- Shields the place under a robot's elbow where the harness is clamped and splits into motor leads.
- Datum: the elbow's hinge axis; x forward, y left, z up.
- Rear face of the casting at x 78, with M5 threads at y −48, z −16 and 0.
- Front face of the casting at x 165, with M5 threads at z 90, y −16 and 36.
- A cable clamp stands on the rear face at y −27, z 33. It is 20 mm wide, 46 mm tall and 34 mm deep.
- The harness enters from the right at clamp height. The elbow motor's leads leave to the left at about z 53. The rest of the harness runs back past the left side of the rear face, at about y 20, z 40.
- Chips and coolant fall here, and workpieces bump it.
- It comes off whenever the cables are inspected; 1,500 a year.

It must bridge two faces 87 mm apart, guard the front, and come off quickly. One blank of 2.5 mm DC01, laser-cut, folded four times and powder-coated, does it with four M5.

The front sheet runs up to z 97 and screws to the upper face. A side wall on the right folds back to a tab on the rear face. The left wall and the floor are free flaps.

The clamp reaches down to z 10 and out to y −37, across the line of the right wall. That wall and its tab are therefore cut away above z 8, which also makes the way in for the harness. The left wall ends at z 44, so the elbow motor's leads leave over its edge. The box has no back, so the rest of the harness runs on to the rear.

The floor is narrower than the box and stays clear of the side walls. The folds do not collide, and coolant and chips drop out at the open corners.

The model, in CadQuery:

```python
"""Elbow cable box."""

import cadquery as cq

CLEARANCE = {5: 5.5}
ELBOW_FRONT = 165
NECK_FACE = 78
BOX_SCREWS = [(-48, -16), (-48, 0)]
BOX_TOP_SCREWS = [(-16, 90), (36, 90)]
BOX_T, BOX_SIDES, BOX_FLOOR, BOX_TOP, BOX_GAP_TOP, BOX_UPSTAND = 2.5, (-33, 62), -36, 44, 8, 97
BOX_FRONT = ELBOW_FRONT + BOX_T

(near, far), tab = BOX_SIDES, NECK_FACE + BOX_T / 2
inner, outer = BOX_T, 2 * BOX_T  # bend radii
front_bend = BOX_FRONT - outer
near_bend = near + BOX_T / 2 + inner
far_bend = far - BOX_T / 2 - inner
tab_bend = near + BOX_T / 2 - outer
floor_bend = BOX_FLOOR + BOX_T / 2 + inner

# Side walls, bent from one strip with the screw tab
walls = (
    cq.Workplane("XY", origin=(0, 0, BOX_FLOOR + 6))
    .moveTo(NECK_FACE, near - 23)
    .vLineTo(tab_bend)
    .tangentArcPoint((outer, outer))
    .hLineTo(front_bend)
    .tangentArcPoint((inner, inner))
    .vLineTo(far_bend)
    .tangentArcPoint((-inner, inner))
    .hLineTo(tab + 15)
    .vLine(BOX_T)
    .hLineTo(front_bend)
    .tangentArcPoint((outer, -outer))
    .vLineTo(near_bend)
    .tangentArcPoint((-outer, -outer))
    .hLineTo(NECK_FACE + outer)
    .tangentArcPoint((-inner, -inner))
    .vLineTo(near - 23)
    .close()
    .extrude(BOX_TOP - BOX_FLOOR - 6)
)

# Cable gap above the near wall
gap = cq.Workplane("XY").box(
    BOX_FRONT - NECK_FACE, 23 + 2 * BOX_T, BOX_TOP - BOX_GAP_TOP, centered=False
).translate((NECK_FACE, near - 23, BOX_GAP_TOP))

# Front upstand and floor
front = (
    cq.Workplane("XZ", origin=(0, far - 7, 0))
    .moveTo(ELBOW_FRONT, BOX_UPSTAND)
    .vLineTo(floor_bend)
    .tangentArcPoint((-inner, -inner))
    .hLineTo(tab + 6)
    .vLine(-BOX_T)
    .hLineTo(front_bend)
    .tangentArcPoint((outer, outer))
    .vLineTo(BOX_UPSTAND)
    .close()
    .extrude(far - near - 14)
)

box = walls.cut(gap).union(front)

# Screw clearance holes
for level, screws in ((NECK_FACE, BOX_SCREWS), (ELBOW_FRONT, BOX_TOP_SCREWS)):
    box = box.cut(
        cq.Workplane("YZ", origin=(level, 0, 0))
        .pushPoints(screws)
        .circle(CLEARANCE[5] / 2)
        .extrude(BOX_T)
    )

result = box
```
